Inside each boom of a drone a carbon tube takes the loads, and a thin plastic fairing in two halves surrounds it. This piece keeps the fairing in shape and centred on the tube at one station ahead of the wing. Two booms a drone make 200 a year.

From the tube's axis: the tube is 30 mm in diameter. The fairing's inside is a rounded square 54.8 wide, reaching 37.8 above and 28.7 below. Its halves meet at axis height, where a strip 10 high and 0.5 thick lines each flank. Motor cables lie along the top of the tube, in a bundle 20 wide that runs from 20 to 28 above the axis. The cables are laid before the upper half is closed. Only air and handling loads act here, and water can get in.

With no motor load to carry, this can be a plain flat piece. I cut it from 3 mm aircraft plywood by laser, which glues well to both the carbon tube and the fairing, and seal it against water.

The outline follows the fairing's inside with a 0.12 mm glue line. The flanks are trimmed straight, 1 mm further in on each side, so the seam strips run past without being notched. The tube's hole has 0.2 mm of play for glue.

The cables decide the top. A closed hole would mean threading them through it, plugs and all. Instead a notch 30 mm wide is open upward and ends 20 mm above the axis, so the bundle is laid in from above. That leaves 4.9 mm of wood over the tube, enough to keep the ring whole, and two shoulders that the upper half is bonded to.

CAD program (build123d, mm):

```python
"""Front former."""

import math
from bisect import bisect
from build123d import *

BOOM_WALL = 0.6
SEAM, BOND = 0.08, 0.12  # half a glue line between two rims; glue line under a skin
BOOM_NOSE, BOOM_END, BOOM_DRAFT = -622, 1405, 0.04
FRONT_POD = ((BOOM_NOSE, 11, 6, 25, 2, 2.6), (-578, 34, 21, 38, 1.9, 3.8), (-538, 50, 31, 44, 1.7, 4.6), (-520, 55, 35, 44, 1.6, 5), (-502, 53, 39, 41, 1.6, 5),
             (-465, 37, 42, 36, 1.8, 4.2), (-432, 25, 36, 34, 2.5, 3.5), (-405, 25, 34, 36, 3.2, 3.8))
REAR_POD = ((610, 26, 32, 39, 4, 3.8), (632, 31, 32, 39, 5, 4.2), (684, 53, 37, 44, 7, 5), (697, 56, 38, 44, 7, 5), (710, 53, 37, 43, 7, 5), (772, 32, 31, 37, 5, 4.2), (800, 26, 30, 39, 4, 3.8))
BOOM_ROWS = (*FRONT_POD, (-370, 28, 37, 38, 3.5, 3.5), (-300, 28, 39, 37, 3.5, 3.5), (-190, 28, 39, 29, 3.5, 3.5), (10, 28, 33, 31, 3.5, 3.5), (420, 28, 33, 31, 3.5, 3.5),
             (510, 28, 34, 41, 3.5, 3.5), (570, 28, 34, 41, 3.5, 3.5), *REAR_POD, (835, 28, 30, 44, 3.5, 3.5), (910, 28, 30, 44, 3.5, 3.5),
             (1020, 28, 30, 35, 3.5, 3.5), (1280, 28, 30, 35, 3.5, 3.5), (1340, 30, 29, 33, 2.4, 2.4), (BOOM_END, 29, 29, 29, 2, 2))
PLAY = 0.2
RIB_T = 3
TUBE_D = 30
SEAM_STRIP = (10, 0.5)
FORMERS_Y = (-150, 380, 1060)


def mix(a, b, part):
    return a + (b - a) * part


def spline(points, ways=None):
    return Edge.make_spline([Vector(p) for p in points], ways, parameters=list(range(len(points))), scale=False)


def outline(*runs, patches=1):
    """A closed wire: a spline through each run of points, in so many lengths, and straight lines from run to run."""
    edges = []
    for run, following in zip(runs, runs[1:] + runs[:1]):
        if len(run) > 1:
            curve, step = spline(run).geom_adaptor(), (len(run) - 1) // patches
            ways = [Vector(curve.DN(k, 1)) for k in range(len(run))]
            edges += [spline(run[k:k + step + 1], [ways[k], ways[k + step]]) for k in range(0, len(run) - 1, step)]
        if (Vector(run[-1]) - Vector(following[0])).length > 1e-6:
            edges.append(Edge.make_line(run[-1], following[0]))
    return Wire(edges)


def boom_row(y):
    """Half width, height, depth and both fullnesses at y, on curves that never overshoot the rows."""
    def slope(k, i):
        rates = [(b[i] - a[i]) / (b[0] - a[0]) for a, b in zip(BOOM_ROWS[max(k - 1, 0):], BOOM_ROWS[max(k, 1):k + 2])]
        return 2 * rates[0] * rates[-1] / (rates[0] + rates[-1]) if rates[0] * rates[-1] > 0 else 0
    k = min(max(bisect([row[0] for row in BOOM_ROWS], y), 1), len(BOOM_ROWS) - 1)
    a, b = BOOM_ROWS[k - 1], BOOM_ROWS[k]
    step = b[0] - a[0]
    t = (y - a[0]) / step
    row = [mix(a[i], b[i], t * t * (3 - 2 * t)) + step * t * (1 - t) * mix(slope(k - 1, i), -slope(k, i), t) for i in range(1, len(a))]
    dome = math.sqrt(math.tanh((y - BOOM_NOSE) / 16))
    return [size * dome for size in row[:3]] + row[3:]


def boom_half(y, side):
    """Half width, height and fullness of the top (side 1) or the keel (-1)."""
    half, top, bottom, above, below = boom_row(y)
    return (half, top, above) if side > 0 else (half, bottom, below)


def boom_run(y, side, depth=0.0, flat=True):
    """Half a section of the boom from rim to rim, depth under the paint."""
    def at(v, turn):
        half, high, n = boom_half(v, side)
        c, s = math.cos(turn), math.sin(turn)
        reach = (abs(c) ** n + abs(s) ** n) ** (-1 / n)
        return Vector(half * c * reach * (1 - BOOM_DRAFT * s * reach), v, side * (SEAM + high * s * reach))
    points = []
    for turn in (math.pi * k / 16 for k in range(17)):
        normal = (at(y + 0.02, turn) - at(y - 0.02, turn)).cross(at(y, turn + 0.01) - at(y, turn - 0.01)).normalized() * side
        p = at(y, turn) - normal * depth
        points.append(Vector(p.X, p.Y, side * max(side * p.Z, SEAM)))
    return [Vector(p.X, y + depth * (y < BOOM_NOSE + 1), p.Z) for p in points] if flat else points


SIDES = (1, -1)
CUT, KEEP = Mode.SUBTRACT, Mode.INTERSECT


def holes(d, at):
    with Locations(*at):
        Circle(d / 2, mode=CUT)


def plate(sketch, thick):
    with BuildPart() as part:
        extrude(sketch, thick, dir=(0, 0, 1))
    return part.part


y = FORMERS_Y[0]

upper, lower = ([(p.X, p.Z) for p in boom_run(y, side, BOOM_WALL + BOND)] for side in SIDES)
with BuildSketch() as face:
    add(Face(outline(upper[9:] + lower[15:0:-1] + upper[:8])))
    with Locations((0, 35)):
        RectangleRounded(30, 30, 3, mode=CUT)
    Rectangle(2 * (upper[0][0] - 2 * SEAM_STRIP[1]), 100, mode=KEEP)
    holes(TUBE_D + PLAY, [(0, 0)])

result = plate(face.sketch, RIB_T)
```
